This piece grips the cutter in an ER20 chuck: h6 shanks from 6 down to 5 mm. Measure from its front face.

- Chuck body: a cone of 8 degrees a side, 20 mm across at its mouth, which lies at 11.2 with the collet open. The cavity is 26.5 mm deep, and the collet sinks 3.6 mm further in as it closes.
- Nut: a seat of 30 degrees a side, which would reach 21 mm across at 4.8. A lip 1 mm thick, as near as 9.2 mm to the axis, pulls the collet out. Its front is at 5.0 open and 5.9 closed.
- Spanner jaws reach in to 9 mm from the axis beside that lip.

The nut pushes with up to 7 kN; the cutter adds 300 N sideways. The grip should close evenly along the shank and open by itself. Our shop can't saw anything that has been through its furnace. Make 4,000 a year.

An even grip that reopens by itself calls for a spring slit from both ends. Sixteen slits, 0.5 mm wide, start from front and rear in turn. Closing the bore by 1 mm uses up 3.14 mm of circumference, and the eight slits open at each end give 4 mm.

A 32 mm saw cuts them. Its radius leaves a bridge over the bore at each closed end, 2.7 mm high at the face, which holds the segments together.

The bar is spring steel, bought annealed, since bar that comes hardened would defeat our saw just as steel from our own furnace does. It is turned with grinding stock left on both cones and in the bore, slit while soft, then hardened and tempered. Grinding comes last and takes out what the furnace has warped: first the cones, on a pin that fills the bore, then the bore, with the collet seated in a sleeve of 8 degrees a side.

The groove is 17.4 mm across, which clears the lip by 0.5 mm and the spanner by 0.3 mm. It is 2.8 mm wide, so the lip stays 0.7 mm off its rear wall when closed. At 31.5 mm long, the closed collet ends 2.6 mm short of the cavity's depth.

The part in FreeCAD (millimetres):

```python
"""Collet."""

import FreeCAD as App
import Part
from FreeCAD import Vector
from math import cos, radians, sqrt, tan

EDGE = 0.3
ER_D, ER_ANGLE, NOSE_ANGLE = 20, 8, 30
COLLET_D, COLLET_L, COLLET_NOSE_L = 21, 31.5, 4.8
COLLET_GROOVE_D, COLLET_GROOVE_W = 17.4, 2.8
COLLET_GAUGE_Z = 11.2  # where the long cone is ER_D across
SHANK_D = 6
SLITS, SLIT_W = 16, 0.5
SAW_D, SLIT_FLOOR_R = 32, 1  # a slit ends in the saw's radius
BRIDGE_H = 3  # what a slit leaves over the bore at its closed end


def slope(angle):
    return tan(radians(angle))


def nose_r(z):
    """Radius of the collet's 30 degree nose, and of its seat in the nut."""
    return COLLET_D / 2 - (COLLET_NOSE_L - z) * slope(NOSE_ANGLE)


def cone_r(z):
    """Radius of the collet's 8 degree cone."""
    return ER_D / 2 - (z - COLLET_GAUGE_Z) * slope(ER_ANGLE)


COLLET_CONE_Z = COLLET_NOSE_L + COLLET_GROOVE_W
SAW_STOP = sqrt((SAW_D / 2) ** 2 - (SAW_D / 2 + SLIT_FLOOR_R - SHANK_D / 2 - BRIDGE_H) ** 2)


def slot(middle):
    """The saw's sweep along the collet, as a slab across the XZ plane."""
    y = -SLIT_W / 2
    x0, x1, x2 = SLIT_FLOOR_R, SLIT_FLOOR_R + SAW_D / 2, SLIT_FLOOR_R + SAW_D
    low, high = middle - COLLET_L / 2, middle + COLLET_L / 2
    outline = [
        Part.LineSegment(Vector(x2, y, low), Vector(x2, y, high)),
        Part.Arc(Vector(x2, y, high), Vector(x1, y, high + SAW_D / 2), Vector(x0, y, high)),
        Part.LineSegment(Vector(x0, y, high), Vector(x0, y, low)),
        Part.Arc(Vector(x0, y, low), Vector(x1, y, low - SAW_D / 2), Vector(x2, y, low)),
    ]
    face = Part.Face(Part.Wire([edge.toShape() for edge in outline]))
    return face.extrude(Vector(0, SLIT_W, 0))


bore, groove = SHANK_D / 2, COLLET_GROOVE_D / 2
chamfer_z = COLLET_L - EDGE * cos(radians(ER_ANGLE))  # EDGE is measured along the cone
half = [
    (bore + EDGE, 0), (nose_r(0), 0), (COLLET_D / 2, COLLET_NOSE_L), (groove, COLLET_NOSE_L),
    (groove, COLLET_CONE_Z), (cone_r(COLLET_CONE_Z), COLLET_CONE_Z),
    (cone_r(chamfer_z), chamfer_z), (cone_r(COLLET_L) - EDGE, COLLET_L),
    (bore + EDGE, COLLET_L), (bore, COLLET_L - EDGE), (bore, EDGE)]
profile = Part.makePolygon([Vector(r, 0, z) for r, z in half + half[:1]])
collet = Part.Face(profile).revolve(Vector(0, 0, 0), Vector(0, 0, 1), 360)

# Slits open to the front and to the rear in turn, so that the collet is one zigzag spring
for slit in range(SLITS):
    middle = COLLET_L / 2 + (SAW_STOP if slit % 2 else -SAW_STOP)
    collet = collet.cut(
        slot(middle).rotated(Vector(0, 0, 0), Vector(0, 0, 1), slit * 360 / SLITS))

result = collet
Part.show(result)
```
